Covering the right flank of a tamping rammer from the crankcase to the back of the engine, this part keeps hands and soil off the carburettor yet lets air in. Positions are given as distance behind the leg's axis and height above the crankcase's underside: M6 threads in the crankcase, about 103 mm from mid-plane, at (-51, 221), (-46, 47) and (32, 38); M6 screws in the rear cover, 122 mm from mid-plane, at (281, 208) and (281, 158); the carburettor at (170, 173), reaching 100 mm out; and the engine guard's upper edge, rising from (179, 64) to (268, 97). The handle's rails pass 147 mm from mid-plane, the engine beside it reaches 120 °C, the frame shakes 683 times a minute, and 3,000 are made a year.

Heat, shaking and knocks rule out a soft plastic, so I mould the cover in PA6 with 30% glass. It is a shell with a 3 mm wall and bevelled edges.

Its face flares by 6 mm in every 100 towards the rear, because the rear seats stand further out than those on the crankcase. At the widest it comes to about 140 mm, inside the rails.

A window about 200 mm long sits over the carburettor, at the bottom of a recess 11 mm deep. Left bare, a hole up to 45 mm high would let in a hand or a clod of soil, with the carburettor only some 20 mm behind it. So 18 upright bars cross it, each 3 mm wide and 5 mm deep. Their gaps of 8 mm are too narrow for a finger or a clod, yet leave nearly three quarters of the window open to the air. The lower edge climbs towards the rear and stays above the guard.

The five screws sit deep below the face. Each gets a moulded cup that reaches down to its seat, with a 3 mm floor under the screw head and a tapering mouth for the socket. The cups also tie the face to the seats, so the shell does not drum.

The model, in CadQuery:

```python
"""Right cover. x runs out from the mid-plane and y back from the leg's axis; z is the height above the crankcase's underside plus 482."""

import math
import cadquery as cq

DRAFT = 1
SLOPE = math.tan(math.radians(DRAFT))
CLEAR = {6: 6.6, 8: 9, 10: 11, 12: 13}
CASE_W = 208
CASE_Y = (-68, 60)
WALL = 3
REAR_X = 122
REAR_SCREW_Y = 281
SIDE = [(-67, 490), (3, 495), (56, 503), (68, 531), (152, 556), (272, 612), (302, 641), (300, 704), (286, 716), (-67, 745)]
SIDE_BEVELS, SIDE_DEPTH = [5, 5, 5, 6, 8, 10, 14, 14, 10, 40], 13
SCOOP = [(-24, 678), (-24, 600), (144, 607), (262, 655), (262, 674)]
WINDOW = [(48, 668), (54, 628), (160, 621), (250, 650), (254, 664)]
BARS, BAR_W, BAR_GAP, BAR_H = 18, 3, 8, 5  # upright bars keep hands and soil out of the window
SIDE_SCREWS, REAR_SCREWS_Z = [(-51, 703), (-46, 529), (32, 520)], (690, 640)


def inset(corners, by):
    """The corners with every side moved inward, by one distance or by one for each side."""
    count = len(corners)
    by = by if isinstance(by, list) else [by] * count
    points = [cq.Vector(*c) for c in corners]
    way = math.copysign(1, sum(points[k - 1].cross(points[k]).z for k in range(count)))
    normals = [cq.Vector(0, 0, way).cross(points[(k + 1) % count] - points[k]).normalized() for k in range(count)]
    moved = []
    for k, c in enumerate(corners):
        a, b = normals[k - 1], normals[k]
        turn = a.cross(b).z
        moved.append((c[0] + (by[k - 1] * b.y - by[k] * a.y) / turn, c[1] + (by[k] * a.x - by[k - 1] * b.x) / turn))
    return moved


def face_x(y):
    """How far out the right cover's face lies."""
    return 118 + 0.06 * (y - CASE_Y[0])


def flared(corners, out):
    """An outline in the plane of the right cover's face, which flares toward the rear."""
    return cq.Wire.makePolygon([cq.Vector(face_x(y) + out, y, z) for y, z in corners], close=True)


def lofted(*wires):
    return cq.Workplane(obj=cq.Solid.makeLoft(list(wires), True))


def turned(profile):
    """Corners (radius, z) revolved about z."""
    return cq.Workplane("XZ").polyline(profile).close().revolve(360, (0, 0), (0, 1))


def pin(d, start, end, draft=0):
    return turned([(0, start), (d / 2, start), (d / 2 - abs(end - start) * math.tan(math.radians(draft)), end), (0, end)])


def each(places, body):
    return cq.Workplane(obj=cq.Compound.makeCompound([body.val().moved(place) for place in places]))


def flank(y, z, width=REAR_X, at=REAR_SCREW_Y):
    """A screw seat on the right wall, which is drafted toward the rear."""
    wall = cq.Location((width - (y - at) * SLOPE, y, z), (0, 0, 1), DRAFT)
    return wall * cq.Location((0, 0, 0), (0, 1, 0), 90)


def side_form(wall):
    """The right cover's outside, or the room under a skin of that thickness."""
    edge, low = inset(SIDE, wall), -SIDE_DEPTH
    scoop, window = inset(SCOOP, -0.8 * wall - 0.3), inset(WINDOW, -0.8 * wall)
    step = inset([(-4, 480), (90, 480), (90, 544), (18, 534)], -wall)
    return (
        lofted(
            flared(edge, low),
            flared(inset(edge, 0.4), -6 - wall / 2),
            flared(inset(SIDE, [b + wall / 2 for b in SIDE_BEVELS]), -wall),
        )
        .cut(lofted(flared(scoop, 0.5 - wall), flared(window, low + 2 - wall)))
        .cut(lofted(flared(window, low + 2 - wall), flared(window, low - 5)))
        .cut(lofted(flared(step, -4 - wall), flared(inset(step, -2), 1)))
    )


SIDE_SEATS = [flank(y, z, CASE_W / 2, CASE_Y[0]) for y, z in SIDE_SCREWS] + [flank(REAR_SCREW_Y, z) for z in REAR_SCREWS_Z]
SIDE_POCKET = turned([(0, 0), (CLEAR[6] / 2, 0), (CLEAR[6] / 2, WALL), (8, WALL), (11, 25), (0, 25)])


def window_bars():
    """Bars that thin outward, to leave the mould. They are overlong, so that their ends run into the recess's walls."""
    low, half, thin = 1 - SIDE_DEPTH, BAR_W / 2, BAR_H * SLOPE
    bottom, top = min(z for _, z in WINDOW) - 10, max(z for _, z in WINDOW) + 10
    section = [(low, -half), (low, half), (low + BAR_H, half - thin), (low + BAR_H, thin - half)]
    bar = cq.Workplane("XY", origin=(0, 0, bottom)).polyline(section).close().extrude(top - bottom)
    middles = [WINDOW[0][0] + BAR_GAP + half + k * (BAR_W + BAR_GAP) for k in range(BARS)]
    return each([cq.Location(cq.Vector(face_x(y), y, 0)) for y in middles], bar)


def side_shell():
    skirt = inset(SIDE, 1)
    room = side_form(1).union(lofted(flared(skirt, -40), flared(skirt, 1 - SIDE_DEPTH)))
    cups = each(SIDE_SEATS, pin(20.5, 0, 25, -7)).intersect(room)
    return side_form(0).union(window_bars()).cut(side_form(WALL)).union(cups)  # the room trims the bars' ends


result = side_shell().cut(each(SIDE_SEATS, SIDE_POCKET))
```
